Every actuator leaves the factory with its type and pressure range marked on the housing, where a fitter can read them years later.

- Place: a painted cast flat, 22 mm along the shaft and 39 mm across it, with rounded edges.
- The flat has 1° of draft but no curve.
- It is applied by hand, after the pressure test.
- Surroundings: 5 to 60 °C, oily hands, wiping with a cloth.
- 20,000 a year.

Cast lettering would tie the die to a single type, and the marking goes on only after the test, so a self-adhesive label suits. Polyester film withstands oil and wiping better than paper.

At 14 × 28 mm it leaves 8 mm spare along the shaft and 11 mm across, enough for placing by hand without running over a rounded edge. Corners of 1.5 mm radius are less likely to lift when wiped than square ones. The film is 0.1 mm thick and lies flat on the drafted face. A steel-rule die cuts the outline, a cheap tool for a plain shape.

CAD program (FreeCAD, mm):

```python
"""Label."""

import FreeCAD as App
import Part
from FreeCAD import Vector

ROOT_R = 1.5
LABEL_W = 14
LABEL_LENGTH = 28
LABEL_T = 0.1

label = Part.makeBox(
    LABEL_W, LABEL_LENGTH, LABEL_T, Vector(-LABEL_W / 2, -LABEL_LENGTH / 2, 0)
)
corners = [
    e
    for e in label.Edges
    if abs(e.Vertexes[0].Point.z - e.Vertexes[-1].Point.z) > LABEL_T / 2
]
label = label.makeFillet(ROOT_R, corners)

result = label
Part.show(result)
```
